We need a backing for the round cover beside each drive wheel: 200 a year, one part for both sides. Take the cover's seat plane and axis as datum. The cover's rim is 274 mm across and sits on that plane; three M4 screws come through it on a 76 mm circle, one of them straight above the axis. Once fitted, nobody can reach behind.

Two upright chassis plates face each other, 236 mm apart, centred on the axis and ending 5 mm behind the seat plane. Each has two 4.5 mm holes, 15 mm behind the plane, one 13 mm above the axis and one 15 mm below. The turning wheel's hub comes to 13 mm behind the plane, and its tyre, 170 mm across, to 19 mm. The wheel's axle lies 102 mm below the cover's axis and 42 mm nearer the robot's rear, and can rise by 19 mm. A 3 mm lamp lead must pass through 80 mm above the axis without chafing. Indoors, wiped with disinfectant.

The job is a flat seat with two ears, so I cut it from 2 mm 5052-H32 aluminium, bend it on the brake and powder coat it against disinfectant.

The disc is 274 mm across, like the cover's rim, with flats at 113.75 mm from the axis on both sides. From each flat a tab 48 mm wide bends back 24 mm. The bare tabs measure 235.5 mm over their outsides, 0.5 mm less than the gap between the chassis plates. Powder coat adds about 0.15 mm, so at the full 236 mm the guard would not slide in. This way about 0.35 mm is left, and the screws then draw the tabs against the plates. Inside bend radius is 2 mm.

Two millimetres is too thin for an M4 thread, and the back is out of reach. All seven screw points are therefore 5.4 mm holes for self-clinching nuts: three on the 76 mm circle and two in each tab, 15 mm behind the seat. The disc's nuts stay well short of the hub, 13 mm back. The tabs reach further back than that, but their nearest corner stays about 9 mm clear of the tyre with the wheel fully raised. A 12 mm hole, 80 mm above the axis, takes a rubber grommet for the lead.

The model, in build123d:

```python
"""Wheel guard: the backing of the round cover, which is called a pod here.

The origin lies on the cover's axis in its seat plane; y points up and z outward.
POD_X, POD_Z and GUARD_SCREWS are measured from the robot's middle and from the floor.
"""

import math
from build123d import *

CLINCH_HOLE = {3: 4.2, 4: 5.4, 6: 8.7}  # self-clinching nuts, where a plate is too thin for a machine screw
POD_Z = 187
POD_X = 216
POD_R = 137
POD_LEAD = 80
LEAD_GROMMET = 12
WING_SPAN = 118
TAB_X = WING_SPAN - 0.25  # room for the powder coat, and to slide in between the chassis plates
GUARD_T = 2
GUARD_SCREWS = [(201, 172), (201, 200)]


def outline(corners, inset=0):
    """A face through (x, y, corner radius), drawn in by inset."""
    with BuildSketch() as face:
        points = [c[:2] for c in corners]
        turn = sum(a[0] * b[1] - b[0] * a[1] for a, b in zip(points, points[1:] + points[:1]))
        Polygon(*(points if turn > 0 else points[::-1]), align=None)
        for x, y, radius in corners:
            if radius:
                fillet(face.vertices().sort_by_distance((x, y, 0))[0], radius)
        if inset:
            offset(amount=-inset, kind=Kind.INTERSECTION)
    return face.sketch


def at(point, way=(0, 0, 1), across=None):
    """A place whose z points along way."""
    return Plane(origin=point, x_dir=across, z_dir=way).location


def ring_of(diameter, angles):
    return [(diameter / 2 * math.cos(math.radians(a)), diameter / 2 * math.sin(math.radians(a))) for a in angles]


POD_HOLES = ring_of(76, (90, 210, 330))


def strip(points, thickness, radius):
    """The section of a bent sheet: points run along one face, and the metal lies to their left."""
    ways = [(Vector(b) - Vector(a)).normalized() for a, b in zip(points, points[1:])]
    near, far = [], []
    for point, a, b in zip(points, ways[:1] + ways, ways + ways[-1:]):
        turn, mitre = a.cross(b).Z, Vector(-a.Y - b.Y, a.X + b.X) * (thickness / (1 + a.dot(b)))
        radii = (0, 0) if abs(turn) < 1e-6 else (radius + thickness, radius) if turn > 0 else (radius, radius + thickness)
        near.append((*point, radii[0]))
        far.append((point[0] + mitre.X, point[1] + mitre.Y, radii[1]))
    return outline(near + far[::-1])


def holes(places, diameter, depth=None):
    """Drills the piece that is being built: through all, or depth to each side of the places."""
    with Locations(*places):
        Cylinder(diameter / 2, 2 * (depth or 1500), mode=Mode.SUBTRACT)


def keep(x=(-999, 999), y=(-999, 999), z=(-999, 1999)):
    """Trims the piece that is being built to a box."""
    with Locations((x[0], y[0], z[0])):
        Box(x[1] - x[0], y[1] - y[0], z[1] - z[0], align=Align.MIN, mode=Mode.INTERSECT)


def disc(diameter, x=0, y=0):
    with BuildSketch() as face:
        with Locations((x, y)):
            Circle(diameter / 2)
    return face.sketch


with BuildPart() as guard:
    extrude(disc(2 * POD_R), amount=-GUARD_T)
    keep(x=(2 * GUARD_T - TAB_X, TAB_X - 2 * GUARD_T))
    with BuildSketch(Plane.XZ.offset(POD_Z - GUARD_SCREWS[1][1] - 10)):
        add(strip([(TAB_X, -24), (TAB_X, 0), (-TAB_X, 0), (-TAB_X, -24)], GUARD_T, GUARD_T))
    extrude(amount=GUARD_SCREWS[1][1] - GUARD_SCREWS[0][1] + 20)
    holes([at((0, z - POD_Z, x - POD_X), (1, 0, 0)) for x, z in GUARD_SCREWS], CLINCH_HOLE[4])
    holes(POD_HOLES, CLINCH_HOLE[4])
    holes([(0, POD_LEAD)], LEAD_GROMMET)  # lead of the light ring

result = guard.part
```
